A small motor turns this piece, which carries a 0.9 g figure on a thin wire, outdoors in sun and showers; 3,000 are needed a year. Taking the motor's front face as zero, its vertical 2 mm shaft ends 10.5 mm up, a boss 6.4 mm across stands 0.8 mm high round it, the motor's pocket is 24.7 mm across, and a panel's top edge reaches 1.5 mm up at 15 mm from the axis. The 0.4 mm wire rises 12 mm from the axis and ends below in a hairpin with legs 2.4 mm apart, to be glued in and kept from turning against 2 mN m, while the motor gives 0.8 mN m at most and the customer pushes the piece onto the shaft by thumb.

ASA stands sunlight and moulds cheaply in a simple two-part tool. The disc is 30 mm across, which overhangs the motor's pocket and sheds some rain. It is 4 mm deep but cored from below to a 2 mm plate with a thin rim.

A hub reaches 4.5 mm below the rim and gives the shaft a 7 mm deep bore. The bore is blind, so no water enters from above and the shaft's end sets the height. It is 2.3 mm wide, with three crush ribs on a 1.8 mm circle: they grip the 2 mm shaft, yet a thumb can push them on. The hub's tip stays 2.7 mm above the motor's boss.

The wire's well is a diamond, 2.85 x 1.2 mm and 3 deep. Its narrow ends key the two legs and its middle holds the glue. A boss under the plate leaves a 1 mm floor below the well.

CAD program (FreeCAD, mm):

```python
"""Disc. Its z = 0 is the top face, 12 mm above the motor's front face."""

import FreeCAD as App
import Part
from FreeCAD import Vector
from math import cos, radians, sin, tan

DISC_D, DISC_T, DISC_EDGE, DISC_LOWER_EDGE, DISC_DRAFT = 30, 4, 1, 0.6, 1
DISC_WALL, RIM_WALL, HUB_FLOOR, DISC_FILLET = 2, 1.2, 1.5, 0.5  # cored from below
HUB_D, HUB_TIP_D, HUB_H, HUB_TAPER_H = 7.2, 6, 4.5, 2.5
HUB_BORE, HUB_CHAMFER = 2.3, 0.3
GRIP_RIBS, GRIP_D, GRIP_RIB_R, GRIP_L = 3, 1.8, 0.3, 4  # V-shaped crush ribs, 0.2 tight on the 2 mm shaft: a thumb pushes them on
ROOT_RADIUS = 12
WELL_DEPTH, WELL_ANGLE, WELL_ROUND, WELL_PLAY = 3, 20, 1, 0.05
BOSS_W, BOSS_L = 3.6, 5.2
WIRE_D = 0.4
HAIRPIN_W = 2.4


def rounded_outline(corners):
    """A face through the corners (x, y, radius), each rounded by its radius."""
    points = [Vector(x, y, 0) for x, y, radius in corners]
    bends = []
    for i, (x, y, radius) in enumerate(corners):
        point = points[i]
        if not radius:
            bends.append((point, None, point))
            continue
        back = (points[i - 1] - point).normalize()
        ahead = (points[(i + 1) % len(points)] - point).normalize()
        half = back.getAngle(ahead) / 2
        setback = radius / tan(half)
        middle = point + (back + ahead).normalize() * (radius / sin(half) - radius)
        bends.append((point + back * setback, middle, point + ahead * setback))
    edges = []
    for i, (start, middle, end) in enumerate(bends):
        edges.append(Part.LineSegment(bends[i - 1][2], start).toShape())
        if middle is not None:
            edges.append(Part.Arc(start, middle, end).toShape())
    return Part.Face(Part.Wire(edges))


well = True

lean = tan(radians(DISC_DRAFT))
rim, bore = DISC_D / 2, HUB_BORE / 2
tip, hollow = -DISC_T - HUB_H, DISC_T - DISC_WALL
knee = tip + HUB_TAPER_H
leg = (WIRE_D + WELL_PLAY) / 2
along = HAIRPIN_W / 2 + leg / sin(radians(WELL_ANGLE))
across = along * tan(radians(WELL_ANGLE))
diamond = rounded_outline([(across, 0, WELL_ROUND), (0, along, leg), (-across, 0, WELL_ROUND), (0, -along, leg)])

profile = rounded_outline([
    (0, 0, 0), (0, -HUB_FLOOR, 0), (bore, -HUB_FLOOR, 0),  # bore; the shaft stops on its floor
    (bore, tip + HUB_CHAMFER, 0), (bore + HUB_CHAMFER, tip, 0),  # lead-in
    (HUB_TIP_D / 2, tip, DISC_FILLET), (HUB_D / 2, knee, 0), (HUB_D / 2 - (knee + DISC_WALL) * lean, -DISC_WALL, DISC_FILLET),  # hub
    (rim - RIM_WALL - hollow * lean, -DISC_WALL, DISC_FILLET), (rim - RIM_WALL, -DISC_T, 0),
    (rim, -DISC_T, DISC_LOWER_EDGE), (rim - DISC_T * lean, 0, DISC_EDGE)])  # rim
profile.rotate(Vector(0, 0, 0), Vector(1, 0, 0), 90)
disc = profile.revolve(Vector(0, 0, 0), Vector(0, 0, 1), 360)

# crush ribs
triangle = Part.makePolygon([
    Vector(GRIP_D / 2 + GRIP_RIB_R + GRIP_RIB_R * cos(radians(angle)), GRIP_RIB_R * sin(radians(angle)), -HUB_FLOOR)
    for angle in (180, 300, 60, 180)])
rib = Part.Face(triangle).extrude(Vector(0, 0, -GRIP_L))
ribs = [rib.rotated(Vector(0, 0, 0), Vector(0, 0, 1), i * 360 / GRIP_RIBS) for i in range(GRIP_RIBS)]

# boss, run into the rim
sections = []
for depth in (0, hollow):
    inset = depth * lean
    left = ROOT_RADIUS - BOSS_W / 2 + inset
    right = ROOT_RADIUS + 3 * BOSS_W / 2 - inset
    front = -HAIRPIN_W / 2 - BOSS_L / 2 + inset
    back = -HAIRPIN_W / 2 + BOSS_L / 2 - inset
    radius = RIM_WALL - inset
    section = rounded_outline([(left, front, radius), (right, front, radius), (right, back, radius), (left, back, radius)])
    sections.append(section.OuterWire.translated(Vector(0, 0, -DISC_WALL - depth)))
boss = Part.makeLoft(sections, True, True)
boss = boss.common(Part.makeCylinder(rim - 2 * RIM_WALL / 3, DISC_T, Vector(0, 0, -DISC_T)))

disc = disc.fuse(ribs + [boss]).removeSplitter()
if well:
    diamond.translate(Vector(ROOT_RADIUS, -HAIRPIN_W / 2, 0))
    disc = disc.cut(diamond.extrude(Vector(0, 0, -WELL_DEPTH)))

result = disc
Part.show(result)
```
